An exhaust valve's shaft needs its upper bearing held on the outside of a hot gas barrel. Heights are from the gas axis: the barrel, of 73.1 mm bore, has a 19 mm cross hole with a flat 26 mm seat round it at 38.2 mm; the bearing is a bought graphite-filled bush of 8 x 16 x 10 mm (16.05 mm outside, for a press fit), whose inner end must lie level with that seat and which can only be put in from inside the barrel; the 8 mm shaft runs on upward, and a spring pulls its collar up against the bush with about 25 N. Other parts begin at 61 mm. The bush passes on up to 410 N sideways at up to 600 °C, the holder is welded to the barrel, and 3,000 are made a year.

The holder is turned from 304, which welds well and stands the heat. One set-up cuts nose, shoulder and bore, so that the bush stands square to the barrel's seat.

The 18.95 mm nose centres it in the 19 mm hole. It is 1.5 mm long and ends at 36.7 mm, just outside the 36.55 mm radius of the bore, so nothing stands in the gas. The 22 mm shoulder rests on the flat seat and takes the tacks.

Since the bush comes from inside, the 16 mm bore opens that way, with a 0.5 mm chamfer to start the press fit. It ends at a floor 2.5 mm thick, which puts the bush's inner end at 38.2 mm and backs it against the spring. An 8.5 mm hole in the floor clears the shaft.

The wall round the bush is 3 mm, and the top ends at 50.7 mm, well below the next part.

CAD program (FreeCAD, mm):

```python
"""Upper cup. z = 0 is the end of its nose, 36.7 mm above the gas axis; z points up, away from the gas."""

import FreeCAD as App
import Part
from FreeCAD import Vector

BUSH_D = 16
BUSH_L = 10
CUP_D, CUP_L, CUP_SPIGOT_D, CUP_NOSE = 22, 14, 19, 1.5
CUP_DEPTH, CUP_MOUTH = CUP_NOSE + BUSH_L, 0.5
CUP_HOLE = 8.5
CUP_OUTSIDE = [(CUP_SPIGOT_D - 0.05, 0), (CUP_SPIGOT_D - 0.05, CUP_NOSE), (CUP_D, CUP_NOSE)]
profile = [*CUP_OUTSIDE, (CUP_D, CUP_L), (CUP_HOLE, CUP_L), (CUP_HOLE, CUP_DEPTH), (BUSH_D, CUP_DEPTH),
           (BUSH_D, CUP_MOUTH), (BUSH_D + 2 * CUP_MOUTH, 0)]

points = [Vector(d / 2, 0, z) for d, z in profile]
face = Part.Face(Part.makePolygon(points + points[:1]))
result = face.revolve(Vector(0, 0, 0), Vector(0, 0, 1), 360)
Part.show(result)
```
